Each pool robot runs on two of these, so 60,000 a year. The track takes drive from a front wheel, grips wet concrete or tile, and turns a rear wheel.

Datum: the front axle. The rear axle is 335 mm behind and 35.1 mm lower, and neither can be adjusted. The wheels have 42 and 21 cogs at a pitch of 10.5 mm, on pitch radii of 70.2 and 35.1 mm. Their gullets are 26.8 mm long from the inner edge, 4.9 mm deep, 6 mm wide at the rim and at least 4.2 mm at the floor. Outside the gullets each wheel has a smooth band at rim height, 1.55 mm inside the pitch radius. The floor lies 74.7 mm below the front axle.

Between the inner guides and the side cover there is 36.8 mm of width. If the other track slips, this one pulls 79 N at the motor's rated 1.5 N m, and 132 N at its peak of 2.5 N m. Sand and chlorine get everywhere.

With fixed axles the track must make its own tension. It is moulded endless in TPE, 1% short: 998 mm on the pitch line against 1,008 mm fitted. Stretched on, it pulls with about 20 N, and no tensioner is needed. An endless loop also has no joint to peel.

It has 96 teeth, which is 1,008 / 10.5. They are 4.5 mm high and taper to 3.2 mm, so sand has room in the gullets. They stop at 26 mm of the 35 mm width. The plain strip beyond runs on the wheel's smooth band, whose step stops the teeth from wandering outward.

The web is 2.9 mm thick, and 2.7 mm at the outer edge, which makes 100 mm² over the width. With the peak's 132 N on top of its own 20 N, it sees at most 152 / 100 = 1.5 MPa. The front wheel engages about 22 teeth, so on average each carries 6 N at most.

Outside, a tread bar 2.85 mm high stands over every second tooth and fades out toward the outer edge.

CAD program (CadQuery, mm):

```python
"""Track, drawn at its free length. The origin is the centre of the front bend, at the track's inner edge; it lies STRETCH behind the front axle.
x points from the rear bend's centre to the front one's, which rises 6 degrees on the robot, and z points outward."""

import math
import cadquery as cq

DRAFT = 0.6
PITCH, FRONT_COGS, REAR_COGS, TRACK_TEETH = 10.5, 42, 21, 96  # teeth
BELT, TREAD, TOOTH = 3, 3, 4.5
TRACK_WIDTH = 35
TOOTH_LENGTH = 26
WHEELBASE = 335
FRONT_R, REAR_R = (cogs * PITCH / math.tau for cogs in (FRONT_COGS, REAR_COGS))
STRETCH = 2.5
TRACK_RUN = WHEELBASE - 2 * STRETCH
TRACK_SPAN = math.hypot(TRACK_RUN, FRONT_R - REAR_R)
TRACK_RAKE = math.degrees(math.asin((FRONT_R - REAR_R) / TRACK_SPAN))


def polar(r, degrees, about=(0, 0)):
    return about[0] + r * math.cos(math.radians(degrees)), about[1] + r * math.sin(math.radians(degrees))


def lean(height, draft=DRAFT):
    return abs(height) * math.tan(math.radians(draft))


def teardrop(off, z):
    """Two arcs about the bends' centres, and their tangents."""
    a, rear = 90 + TRACK_RAKE, (-TRACK_SPAN, 0)
    front_r, rear_r = FRONT_R + off, REAR_R + off
    return (
        cq.Workplane("XY", origin=(0, 0, z))
        .moveTo(*polar(front_r, -a))
        .threePointArc(polar(front_r, 0), polar(front_r, a))
        .lineTo(*polar(rear_r, a, rear))
        .threePointArc(polar(rear_r, 180, rear), polar(rear_r, -a, rear))
        .close()
    )


def track_places():
    """Where each tooth stands on the pitch line, with x pointing out of the loop."""
    a, places = 90 + TRACK_RAKE, []
    nose, tail = FRONT_R * math.radians(a), REAR_R * math.radians(180 - a)
    for k in range(TRACK_TEETH // 2 + 1):
        s = k * (nose + TRACK_RUN + tail) / (TRACK_TEETH / 2)
        if s <= nose:
            turn = math.degrees(s / FRONT_R)
            at = polar(FRONT_R, turn)
        elif s <= nose + TRACK_RUN:
            turn, at = a, polar(s - nose, a + 90, polar(FRONT_R, a))
        else:
            turn = a + math.degrees((s - nose - TRACK_RUN) / REAR_R)
            at = polar(REAR_R, turn, (-TRACK_SPAN, 0))
        places.append((at, turn))
    places += [((at[0], -at[1]), -turn) for at, turn in places[-2:0:-1]]
    return [cq.Location(cq.Vector(*at, 0), cq.Vector(0, 0, 1), turn) for at, turn in places]


half, shoulder = BELT / 2, TRACK_WIDTH - 6

# tread: its side view, between flanks that lean in outward and upward
flanks = (
    cq.Workplane("YZ", origin=(0.5, 0, 0))
    .polyline([(-3.4 - lean(5), -5), (3.4 + lean(5), -5), (3.4 - lean(40), 40), (lean(40) - 3.4, 40)])
    .close()
    .extrude(5, taper=math.degrees(math.atan(0.45)))
)
tread = (
    cq.Workplane("XZ")
    .polyline([
        (0.5, 0),
        (half + TREAD, 0),
        (half + TREAD - lean(shoulder), shoulder),
        (half + 0.3, TRACK_WIDTH - 0.5),
        (0.5, TRACK_WIDTH - 0.5),
    ])
    .close()
    .extrude(5, both=True)
    .intersect(flanks)
)

tooth = (
    cq.Workplane("XY", origin=(0, 0, TOOTH_LENGTH))
    .polyline([(-0.5, 2.6), (-half - TOOTH, 1.6), (-half - TOOTH, -1.6), (-0.5, -2.6)])
    .close()
    .extrude(-TOOTH_LENGTH, taper=DRAFT)
)

# band, narrowest inside at the teeth's outer ends
lip = TRACK_WIDTH - TOOTH_LENGTH
track = (
    teardrop(half + 0.15, 0)
    .extrude(TRACK_WIDTH, taper=DRAFT)
    .cut(teardrop(-half + lean(TOOTH_LENGTH), 0).extrude(TOOTH_LENGTH, taper=DRAFT))
    .cut(teardrop(-half + 0.1, TRACK_WIDTH).extrude(-lip, taper=math.degrees(math.atan(0.1 / lip))))
)

places = track_places()
teeth = [tooth.val().moved(place) for place in places]
treads = [tread.val().moved(place) for place in places[::2]]
track = track.union(cq.Workplane("XY").newObject(teeth + treads))

result = track
```
